Pupils fix their own experiments to this plate, the top of a small tilting platform. Loads weigh up to 50 g and are pulled down by M2.5 screws that come up from below.

Take z 0 at the top of the deck underneath, with x 0 in the middle and y to the rear from the tilt axis. The body below is 46 mm wide and runs from y −27 to y 16, with a bowed front and R8 rear corners; the plate should match it. Collars 2.2 mm high stand on the deck: one of 6.8 mm at (0, −3.5), and four of 4.6 mm at (±17, −14) and (±17, 8). The tips of four M2.5 screws end about level with the deck at (17.6, −3.5), (4, 10), (−11.8, 11.9) and (−12.6, −19.2).

A head passes above, so stay under 5 mm thick. 100 a year, indoor use.

The load has to bear on the plate and not on the collars, so the plate is 2.4 mm thick and stands 0.2 mm above them. The deck backs it, and 50 g needs no more thickness.

Five collars cannot all fit closely in a printed piece. The middle hole is 7.2 mm and locates the plate with 0.2 mm play a side. The four corner holes are 5.4 mm, with 0.4 mm a side, and only keep it from turning.

Shallow recesses in the underside, 2.9 mm across and 0.8 mm deep, clear the screw tips, so the plate lies flat for gluing to the deck.

It is printed in PLA on its underside. The upper edge is rounded to 0.9 mm for fingers, and the front edge has a scoop 0.7 mm deep.

The model, in build123d:

```python
"""Platform plate; z = 0 is the tilt axis, 10.8 mm below the top of the deck."""

from build123d import *

M25_CLEAR = 2.9
LAYER = 0.2
BODY_W, BODY_FRONT, BODY_WAIST, BODY_REAR, BODY_R, BODY_HALF = 46, -27, -10, 16, 8, 6.8
DECK_T = 4
PLATE_T = 2.4
DECK_TOP = BODY_HALF + DECK_T
PLATE_TOP = DECK_TOP + PLATE_T
PLATE_HOLES = [(sx * 17, y) for sx in (1, -1) for y in (-14, 8)]  # right through the body: M2.5 screws hold the payload from below
MOUNT_Y = -3.5
COLLAR_D = 6.8
COLLAR_PLAY = 0.4
CORNER_HOLE = 5.4
SCOOP_R, SCOOP_DEPTH = 60, 0.7  # in the plate's front edge
BODY_SCREWS = [(17.6, -3.5), (4, 10), (-11.8, 11.9), (-12.6, -19.2)]  # from below; their tips end about level with the deck
Z = Vector(0, 0, 1)
CUT = Mode.SUBTRACT
STANDING = (Align.CENTER, Align.CENTER, Align.MIN)


def facing(at, way, x_dir=None):
    """The place whose z axis starts at a point and runs the given way."""
    return Plane(origin=at, z_dir=way, x_dir=x_dir).location


def boss(at, way, d, length, mode=Mode.ADD):
    with Locations(facing(at, way)):
        Cylinder(d / 2, length, align=STANDING, mode=mode)


def bore(at, way, d, depth, lead_in=0):
    boss(at, way, d, depth, CUT)
    if lead_in:
        with Locations(facing(at, way)):
            Cone(d / 2 + lead_in, d / 2, lead_in, align=STANDING, mode=CUT)


def rim(part, axis, end):
    """The edges round a part's first (0) or last (-1) face along an axis."""
    return part.faces().sort_by(axis)[end].outer_wire().edges()


def body_plan(z, inset=0):
    """The platform's outline: bowed in front, square with round corners behind."""
    half = BODY_W / 2 - inset
    with BuildSketch(Plane.XY.offset(z)) as plan:
        with Locations((0, BODY_WAIST)):
            Ellipse(half, BODY_WAIST - BODY_FRONT - inset)
            Rectangle(2 * half, BODY_REAR - BODY_WAIST - inset, align=(Align.CENTER, Align.MIN))
        fillet(plan.vertices().group_by(Axis.Y)[-1], BODY_R - inset)
    return plan.sketch


with BuildPart() as plate:
    extrude(body_plan(DECK_TOP), PLATE_T)
    fillet(rim(plate, Axis.Z, -1), 0.9)
    with Locations((0, BODY_FRONT, PLATE_TOP + SCOOP_R - SCOOP_DEPTH)):
        Sphere(SCOOP_R, rotation=(90, 0, 0), mode=CUT)
    bore((0, MOUNT_Y, DECK_TOP), Z, COLLAR_D + COLLAR_PLAY, PLATE_T)
    for x, y in PLATE_HOLES:
        bore((x, y, DECK_TOP), Z, CORNER_HOLE, PLATE_T)
    for x, y in BODY_SCREWS:
        bore((x, y, DECK_TOP), Z, M25_CLEAR, 4 * LAYER)  # clears the screw's tip

result = plate.part
```
